Background: a strap holds a small servo in its cradle, and something must fill the gap between them without rattle.

- The gap is 1.0 mm, and moulding tolerances move it by 0.2 mm either way.
- The strap's flat underside is 4.4 mm wide. Its two screw posts begin 8.4 mm from the middle.
- The servo's top is flat and reaches 8 mm from the middle toward each post.
- The servo shakes with the motors, and its plastic case must not be crushed.
- The pad is fitted to the strap before the strap goes in, so it must stay there by itself.
- 100,000 pieces a year.

A rigid spacer cannot follow a gap that varies by 0.4 mm, so this is firm foam with an adhesive back, die cut from sheet.

I take 1.5 mm of free thickness. In the nominal gap it is squeezed by a third. In the widest gap of 1.2 mm it still keeps 20%, and in the tightest of 0.8 mm it reaches 47%, so it always presses and never goes solid.

It is 4 mm wide, just inside the strap's edges, and 14 mm long. That spreads the force over most of the length of the servo's top and stays 1.4 mm clear of the posts. Corners of 1 mm radius are less likely to peel.

The part in OpenSCAD (millimetres):

```openscad
// Servo pad. Drawn free; the strap squeezes it by a third onto the servo.

$fn = 96;

SERVO_PAD = [4, 14, 1.5];
PAD_R = 1;

// A pad with corner radius r.
module block(size, r) {
    linear_extrude(size[2])
        offset(r = r)
            square([size[0] - 2 * r, size[1] - 2 * r], center = true);
}

block(SERVO_PAD, PAD_R);
```
